- Stiffens a welded floor anchor, an L of two 10 mm steel plates, each 90 mm wide.
- Datum: the inside corner of the L, at mid-width.
- Upright plate: its screws to the machine sit 175 mm up, 30 mm either side of the middle, in slots that begin 123 mm up.
- Floor plate: 170 mm long from the corner. Two slots for M12 floor bolts begin 106 mm out, 27 mm either side of the middle; washers are 24 mm across.
- Load: 700 N horizontally, at right angles to the upright plate, whenever the machine brakes hard.
- 120 a year; four anchors per machine, one of these in each.
- Indoors, on a factory floor.

Without a rib, the upright plate is a 175 mm cantilever. Under 700 N it bends by 700 x 175³ / (3 x 210,000 x 7,500) = 0.8 mm, which the machine would feel at every stop.

A triangular rib on the middle line supports it up to 105 mm. Only 70 mm stays free, and the same sum gives 0.05 mm. On the floor plate the rib runs out 88 mm, which leaves the washers and a spanner free.

I cut it by laser from 10 mm S235, the same plate as its neighbours. Both tips end in 5 mm blunt edges, because a sharp point would burn away in welding. The inner corner is square, so the seam between the two plates must stop short of the rib on each side.

The part in build123d (millimetres):

```python
"""Anchor rib."""

from build123d import *

X = Vector(1, 0, 0)
Y = Vector(0, 1, 0)


def both(half, middle=0):
    return (middle - half, middle + half)


ANCHOR_T = 10


def across(axis, at):
    """The sketch plane across an axis: (y, z) across X, (x, z) across Y, (x, y) across Z."""
    return Plane.YZ.offset(at) if axis == X else Plane.XZ.offset(-at) if axis == Y else Plane.XY.offset(at)


def prism(corners, axis, span, mode=Mode.ADD):
    """Extrudes an outline along an axis; a corner's third number is its radius."""
    with BuildSketch(across(axis, min(span))) as outline:
        Polygon(*[p[:2] for p in corners], align=None)
        for u, v, r in (p for p in corners if len(p) > 2 and p[2]):
            fillet(outline.vertices().sort_by_distance((u, v, 0))[0], r)
    extrude(outline.sketch, abs(span[1] - span[0]), dir=axis, mode=mode)


with BuildPart() as p:
    prism([(0, 0), (88, 0), (88, 5), (5, 105), (0, 105)], Y, both(ANCHOR_T / 2))

result = p.part
```
